This shaft links the first and second stages of a three-stage gear train that tilts a robot's wrist. It takes torque from a large gear and passes it on to the next wheel. Heights count from the inner bearing's shoulder.

- Roller bearings, bore 20 mm and 14 mm wide: one from −14 to 0, one from 53 to 67.
- Driving gear: bore 25 mm, hub from 0 to 28, with a keyway for an 8 x 7 x 22 key.
- Driven wheel: 71 teeth, module 3, profile shift −0.3, its face from 33 to 51, its axis 130.5 mm away.
- Torque: 100 Nm rated, 200 Nm when accelerating, 266 Nm in a rare crash, both ways.
- Runs in gear oil; 1,500 needed a year.

From the centre distance, 2 × 130.5 / 3 − 71 leaves 16 teeth. I shift them by +0.3 to match the wheel, which also thickens their roots. At 200 Nm the tooth force is 200 / 0.024 = 8.3 kN, and over the wheel's 18 mm face the root sees 8,300 / (18 × 3) × 4.2 = 650 MPa. That calls for a case-hardened steel, so I take 16MnCr5. A crash brings about 860 MPa, for a few cycles.

Teeth and shaft are one piece, so there is no joint to slip. The teeth run from 28 to 51 mm, and their inner end is the shoulder for the driving gear. A 2 mm collar keeps their outer end off the bearing.

The driving gear is pressed on with 0.04 mm, which holds about 350 Nm; the key backs it. The shaft is thinner than the tooth roots on both sides, so the hob runs out freely. It is turned, keyseated, hobbed and hardened, then ground on its seats and flanks.

The model, in FreeCAD:

```python
"""Second pinion shaft."""

import math
import FreeCAD as App
import Part
from FreeCAD import Vector

LEAD = 0.8  # lead-in chamfer
TIGHT = 0.04
LIGHT_FIT = 0.012
BACKLASH = 0.012  # off each tooth: the three stages together leave the wrist 1.1 minutes of arc of play
SECOND_PINION = (3, 16, 0.3)  # module, teeth, shift
BEARING_BORE, BEARING_WIDTH = 20, 14  # NJ204
WHEEL_SEAT = 25
KEY_WIDTH, KEY_LENGTH, KEY_DEPTH = 8, 22, 4  # DIN 6885
FIRST_HUB = 28
SHAFT_5_IN = -134
SHAFT_5_OUT = -187
JOURNAL_R = (BEARING_BORE + LIGHT_FIT) / 2


def polar(radius, angle, z):
    return Vector(radius * math.cos(math.radians(angle)), radius * math.sin(math.radians(angle)), z)


def tip(gear):
    module, teeth, shift = gear
    return module * (teeth / 2 + 1 + shift)


def tooth_outline(gear, z):
    """Involute teeth of 20 degrees, the first on the x axis."""
    module, teeth, shift = gear
    pressure, pitch_r = math.radians(20), module * teeth / 2
    base, root, top = pitch_r * math.cos(pressure), tip(gear) - 2.25 * module, tip(gear) + 0.05
    half = (math.pi / 2 + 2 * shift * math.tan(pressure) - BACKLASH / module) / teeth + math.tan(pressure) - pressure
    radii = [base + (top - base) * k for k in (0, 0.4, 1)]
    flank = [(r, math.degrees(half - math.tan(math.acos(base / r)) + math.acos(base / r))) for r in radii]
    edges, step, foot = [], 360 / teeth, flank[0][1]
    for k in range(teeth):
        rising, falling = ([polar(r, k * step + way * a, z) for r, a in flank] for way in (-1, 1))
        feet = [polar(root, a, z) for a in (k * step - foot, k * step + foot, (k + 1) * step - foot)]
        edges += [
            Part.LineSegment(feet[0], rising[0]).toShape(),
            Part.Arc(*rising).toShape(),
            Part.LineSegment(rising[-1], falling[-1]).toShape(),
            Part.Arc(*falling[::-1]).toShape(),
            Part.LineSegment(falling[0], feet[1]).toShape(),
            Part.LineSegment(feet[1], feet[2]).toShape(),
        ]
    return Part.Wire(edges)


SPAN_5 = SHAFT_5_IN - SHAFT_5_OUT
SEAT_R = (WHEEL_SEAT + TIGHT) / 2
KEY_5_Z = FIRST_HUB / 2
start, end = FIRST_HUB, SPAN_5 - 2  # of the teeth
tip_r = tip(SECOND_PINION)

# Two journals, and between their shoulders the steps, as (radius, z) corners
section = [
    (0, -BEARING_WIDTH),
    (JOURNAL_R - LEAD, -BEARING_WIDTH),
    (JOURNAL_R, -BEARING_WIDTH + LEAD),
    (JOURNAL_R, 0),
    (SEAT_R, 0),
    (SEAT_R, start),
    (tip_r, start),
    (tip_r, end),
    (WHEEL_SEAT / 2, end),
    (WHEEL_SEAT / 2, SPAN_5),
    (JOURNAL_R, SPAN_5),
    (JOURNAL_R, SPAN_5 + BEARING_WIDTH - LEAD),
    (JOURNAL_R - LEAD, SPAN_5 + BEARING_WIDTH),
    (0, SPAN_5 + BEARING_WIDTH),
]
spots = [Vector(r, 0, z) for r, z in section]
piece = Part.Face(Part.makePolygon(spots + spots[:1])).revolve(Vector(0, 0, 0), Vector(0, 0, 1), 360)
# the seam of the tip cylinder lies in a tooth gap, away from the keyseat
piece = piece.rotated(Vector(0, 0, 0), Vector(0, 0, 1), 180 + 180 / SECOND_PINION[1])

# Keyseat, open towards +X
floor, top = WHEEL_SEAT / 2 - KEY_DEPTH, WHEEL_SEAT / 2 + 0.5
r = KEY_WIDTH / 2
low, high = KEY_5_Z - KEY_LENGTH / 2 + r, KEY_5_Z + KEY_LENGTH / 2 - r
slot = Part.Wire([
    Part.LineSegment(Vector(floor, r, low), Vector(floor, r, high)).toShape(),
    Part.Arc(Vector(floor, r, high), Vector(floor, 0, high + r), Vector(floor, -r, high)).toShape(),
    Part.LineSegment(Vector(floor, -r, high), Vector(floor, -r, low)).toShape(),
    Part.Arc(Vector(floor, -r, low), Vector(floor, 0, low - r), Vector(floor, r, low)).toShape(),
])
piece = piece.cut(Part.Face(slot).extrude(Vector(top - floor, 0, 0)))

# Tooth gaps
teeth = Part.Face(tooth_outline(SECOND_PINION, start)).extrude(Vector(0, 0, end - start))
gaps = Part.makeCylinder(tip_r + 2, end - start, Vector(0, 0, start)).cut(teeth)

result = piece.cut(gaps)
Part.show(result)
```
